- One of two opposed push buttons that lock a drone's propeller to its motor. Pinched with two fingers, both let the hub lift straight off; released, they lock it.
- All distances run outward from the rotor's axis.
- A fixed lug from 9 to 12 guides the pin in a 4.0 mm hole.
- The hub's ear lies from 12.2 to 15.3. It has a 4.2 mm hole, open downward through a slot 1.9 wide.
- A centre post of radius 3.97 has a 3.4 mm cross hole. Through it runs one coil spring, 3.2 outside and 2.5 inside, that pushes both pins apart with 2 to 4.5 N.
- The pin must stay in its lug when the propeller is off.
- Upward load in flight: about 24 N a pin. The hub's torque goes elsewhere.
- Outdoors, dusty; 3,200 a year.

The pin needs two diameters at the ear: a full one that fills the hole and a thin one that passes the slot. It is turned from 7075 and anodised.

The full diameter is 3.95 and ends at 15.2, almost at the ear's outer face. Beyond it a 1.8 neck runs to 18.8. Pushed in by 3.1, the neck covers 12.1 to 15.7, so the whole ear is free to rise. At that point the pin's inner shoulder, at 7.07 when at rest, meets the post, so the finger can't overshoot.

Shear falls on the full diameter between lug and ear: 24 N on 12.3 mm² is 2 MPa.

A groove 3.2 across takes an E-clip against the lug's inner face and keeps the pin captive. A 2.4 mm nose centres the spring and enters the post's hole. The 0.3 chamfer leads the pin into the ear, and the 6.5 head suits a fingertip.

The part in CadQuery (millimetres):

```python
"""Catch pin. Along Z from the rotor's axis; pressed in, its neck comes into the hub's keyhole."""

import cadquery as cq

LUG_X = 9
CATCH_D = 4
CATCH_NECK_D = 1.8
CATCH_HEAD_D = 6.5
CATCH_TRAVEL = 3.1
CONE_R = 4
CONE_PLAY = 0.03
CATCH_END, CATCH_SHOULDER, CATCH_HEAD_X, CATCH_HEAD_T = CONE_R - CONE_PLAY + CATCH_TRAVEL, 15.2, 18.8, 2  # a pinched pin stops on the centre post, whose radius is CONE_R - CONE_PLAY
CATCH_LEAD = 0.3
CLIP_D, CLIP_W = 3.2, 0.65  # grooves for DIN 6799


r, neck, head, end = CATCH_D / 2 - 0.025, CATCH_NECK_D / 2, CATCH_HEAD_D / 2, CATCH_HEAD_X + CATCH_HEAD_T
pin = (
    cq.Workplane("XZ")
    .polyline([(0, CATCH_END - 1), (1.2, CATCH_END - 1), (1.2, CATCH_END), (r, CATCH_END), (r, LUG_X - CLIP_W), (CLIP_D / 2, LUG_X - CLIP_W), (CLIP_D / 2, LUG_X), (r, LUG_X), (r, CATCH_SHOULDER - CATCH_LEAD),
               (r - CATCH_LEAD, CATCH_SHOULDER), (neck, CATCH_SHOULDER), (neck, CATCH_HEAD_X), (head, CATCH_HEAD_X), (head, end - 0.5), (head - 0.5, end), (1, end), (0, end - 1)])
    .close()
    .revolve(360, (0, 0), (0, 1))
)

result = pin
```
